This part swings six heads over three disks and is driven by a flat coil. Datum: pivot axis, underside of the lowest arm; heads toward −x.

- Pivot sleeve: 10.46 across, bonded in; 11.5 flange on top at z 13.5.
- Disks: 1.27 thick, at 4 pitch, from z 1.97. Each face has a head, whose plate needs a seat 0.76 away and a 2.0 hole at x −39.2.
- Coil, bonded in: z 3.7 to 6.7, from x 10.5 to radius 28.3; half width 8.8 at x 10.5, growing 13° a side. Magnets: z 3.2 and 7.2.
- Rubber stops, 5.5 across: centres (19.6,−15.6) when parked, (15.1,14.5) after 41°.
- Steel ball, 3 mm, pressed in: (25,−15.6).
- Safety latch, z 3.8 to 6.4: the parked block holds its tail at (24.9,15.9); its hook, at (19.7,20.6) when parked, catches the block after about 3.5°.
- Low inertia; 2,000,000 a year.

Low inertia asks for aluminium, and a comb with a fork on its back asks for a casting. I die-cast it in A380, then saw the slots, profile it and ream the bore to 10.5, which leaves 0.02 mm a side for adhesive.

Four arms, 1.2 thick at 4 mm pitch, put a face 0.76 from every disk side. The two middle arms carry two heads each. All four taper from the 16 mm hub to a tip of 2.3 radius, and a slot and holes lighten them.

The fork is as thick as the coil, 3 mm, so it clears the magnets by about half a millimetre on both sides. Its 1.5 mm walls hold the coil in 0.25 of resin, and three small ribs place it. The fork's straight outer edges meet the stops.

A lug on one side carries the ball. A horn on the other presses the latch's tail when parked and gives the hook something to catch.

The model, in FreeCAD:

```python
"""Arm block."""

from math import asin, cos, degrees, hypot, radians, sin, tan
import FreeCAD as App
import Part
from FreeCAD import Vector

PLATTERS = 3
PITCH = 4
ARM_T, HUB_R, ARM_TIP_R, SWAGE_X, SWAGE_D, PIVOT_BORE, HUB_STEP = 1.2, 8, 2.3, 39.2, 2, 10.5, 0.3
BLOCK_H = PLATTERS * PITCH + ARM_T + HUB_STEP
ARM_TAPER = degrees(asin((HUB_R - ARM_TIP_R) / SWAGE_X))
ARM_HOLES, ARM_SLOT = [(-34, 0, 2.8), (-8.3, 4.3, 2.2)], (-26.3, 8.8, 3.2)
TRIM_HOLES, TRIM_D, TRIM_DEEP = [(-4.4, 5.15), (-6.3, 2.4)], 1.2, 3
FORK_Z, FORK_T, FORK_SPLAY, FORK_END, FORK_WALL, HUB_CORNER = 3.7, 3, 13, 23, 1.5, 3
COIL_X = 10.5
COIL_R = 28.3
COIL_CORNER = 3.5
BOND = 0.25
RIB_D, RIB_X = 1, (15, 20)  # three ribs place the coil in its bed of resin
LATCH_AT = (25, -15.6)
LATCH_HOLE = 2.98
LATCH_LUG = [(22.7, -11, 0), (22.7, -17.9, 2.1), (29.3, -17.9, 2.1), (24, -10, 0)]
HORN = [(FORK_END, 11, 0), (25.3, 15.4, 0.4), (21.4, 20.6, 0.3), (20.3, 17.6, 0.8), (21.8, 14.3, 1), (19.5, 12, 0)]


def polar(radius, angle):
    return radius * cos(radians(angle)), radius * sin(radians(angle))


def line(a, b):
    return Part.LineSegment(Vector(*a, 0), Vector(*b, 0)).toShape()


def arc(a, b, c):
    return Part.Arc(Vector(*a, 0), Vector(*b, 0), Vector(*c, 0)).toShape()


def prism(edges, z, height):
    face = Part.Face(Part.Wire(edges))
    face.translate(Vector(0, 0, z))
    return face.extrude(Vector(0, 0, height))


def plate(points):
    """A fork-thick plate through points (x, y)."""
    return prism([line(a, b) for a, b in zip(points, points[1:] + points[:1])], FORK_Z, FORK_T)


def uprights(solid):
    return [e for e in solid.Edges if abs(e.Vertexes[0].Z - e.Vertexes[-1].Z) > 0.01]


def rounded(corners):
    """A fork-thick plate through corners (x, y, radius)."""
    solid = plate([c[:2] for c in corners])
    for x, y, radius in corners:
        if radius:
            edge = min(uprights(solid), key=lambda e: hypot(e.Vertexes[0].X - x, e.Vertexes[0].Y - y))
            solid = solid.makeFillet(radius, [edge])
    return solid


def fork_y(x, inset=0):
    return (HUB_R - inset) / cos(radians(FORK_SPLAY)) + x * tan(radians(FORK_SPLAY))


def coil_bed():
    """The coil's outline with the resin bond around it."""
    near_x, radius = COIL_X - BOND, COIL_R + BOND
    near_y = fork_y(near_x, FORK_WALL)
    far_x, far_y = polar(radius, FORK_SPLAY + degrees(asin((HUB_R - FORK_WALL) / radius)))
    bed = prism(
        [
            line((near_x, -near_y), (far_x, -far_y)),
            arc((far_x, -far_y), (radius, 0), (far_x, far_y)),
            line((far_x, far_y), (near_x, near_y)),
            line((near_x, near_y), (near_x, -near_y)),
        ],
        FORK_Z,
        FORK_T,
    )
    return bed.makeFillet(COIL_CORNER + BOND, uprights(bed))


def arm(z):
    root_x, root_y = polar(HUB_R, 90 + ARM_TAPER)
    tip_x, tip_y = polar(ARM_TIP_R, 90 + ARM_TAPER)
    tip_x -= SWAGE_X
    return prism(
        [
            line((root_x, root_y), (tip_x, tip_y)),
            arc((tip_x, tip_y), (-SWAGE_X - ARM_TIP_R, 0), (tip_x, -tip_y)),
            line((tip_x, -tip_y), (root_x, -root_y)),
            arc((root_x, -root_y), (HUB_R, 0), (root_x, root_y)),
        ],
        z,
        ARM_T,
    )


def fork():
    root_x, root_y = polar(HUB_R, 90 + FORK_SPLAY)
    end_y = fork_y(FORK_END)
    body = plate([(root_x, -root_y), (FORK_END, -end_y), (FORK_END, end_y), (root_x, root_y)])
    for outline in (LATCH_LUG, HORN):
        body = body.fuse(rounded(outline))
    body = body.removeSplitter().cut(coil_bed())
    ribs = [(COIL_X - RIB_D / 2, 0)] + [(x, fork_y(x, FORK_WALL + BOND - RIB_D / 2)) for x in RIB_X]
    for x, y in ribs:
        body = body.fuse(Part.makeCylinder(RIB_D / 2, FORK_T, Vector(x, y, FORK_Z)))
    return body.removeSplitter()


def hub():
    start = polar(HUB_R, -90 - FORK_SPLAY)
    corner = (HUB_R, -fork_y(HUB_R))
    solid = prism(
        [
            line(start, corner),
            line(corner, (HUB_R, 0)),
            arc((HUB_R, 0), (-HUB_R, 0), start),
        ],
        0,
        BLOCK_H,
    )
    return solid.makeFillet(HUB_CORNER, [min(uprights(solid), key=lambda e: e.Vertexes[0].Y)])


def slot(x, length, width):
    r = width / 2
    a, b = x - length / 2 + r, x + length / 2 - r
    return prism(
        [
            line((a, -r), (b, -r)),
            arc((b, -r), (b + r, 0), (b, r)),
            line((b, r), (a, r)),
            arc((a, r), (a - r, 0), (a, -r)),
        ],
        0,
        BLOCK_H,
    )


block = hub()
for k in range(PLATTERS + 1):
    block = block.fuse(arm(k * PITCH)).removeSplitter()
block = block.fuse(fork()).removeSplitter()

for x, y, d in [(0, 0, PIVOT_BORE), (-SWAGE_X, 0, SWAGE_D), (*LATCH_AT, LATCH_HOLE), *ARM_HOLES]:
    block = block.cut(Part.makeCylinder(d / 2, BLOCK_H, Vector(x, y, 0)))
for x, y in TRIM_HOLES:
    block = block.cut(Part.makeCylinder(TRIM_D / 2, TRIM_DEEP, Vector(x, y, BLOCK_H - TRIM_DEEP)))
block = block.cut(slot(*ARM_SLOT))

result = block
Part.show(result)
```
